Sawn ends of slotted aluminium profile stay exposed on a test rig, where people load samples by hand. They need a cover.

- The profile is built of 30 x 30 mm cells with 2 mm corner radii. Some ends have one cell and some have two side by side, 30 mm between centres.
- Each cell has an M5 thread, 12 mm deep, at its centre.
- One cover must suit both kinds of end and must not stand out past the profile's sides, where other parts may lie flat.
- No load beyond knocks from hands and tools.
- Dry indoor use.
- 12 a rig, 240 a year.

One square cover for each cell suits both profiles: two lie side by side on a double end. It is 29.6 mm square, 0.2 mm inside the profile on every side. Centred and square, it stays clear of a mounting face, and neighbours keep a 0.4 mm gap. But the screw has 0.25 mm of play in its hole, which can take the cap 0.05 mm past a side, and a turn of 1° also brings a corner past. Each cap must therefore be held square and inside the profile's sides with a straightedge while its screw is tightened. The corners have the profile's 2 mm radius.

240 a year would not repay a mould, so the cap is flat and laser-cut from 3 mm black acetal sheet. Acetal is tough enough for knocks. The cap covers the sawn face, but the profile's outer edge stays bare by 0.2 mm all round, so that edge must be deburred before the cap goes on.

A single 5.5 mm hole in the middle takes an M5 button screw. With a 12 mm screw, 9 mm enters the profile's thread. The part has no front or back, so it can go on either way round.

The part in CadQuery (millimetres):

```python
"""End cap."""

import cadquery as cq

CELL = 30
CELL_R = 2
END_CAP_T = 3
M5_CLEAR = 5.5

result = (
    cq.Workplane("XY")
    .rect(CELL - 2 * 0.2, CELL - 2 * 0.2)
    .extrude(END_CAP_T)
    .edges("|Z")
    .fillet(CELL_R)
    .faces(">Z")
    .workplane(origin=(0, 0, 0))
    .hole(M5_CLEAR)
)
```
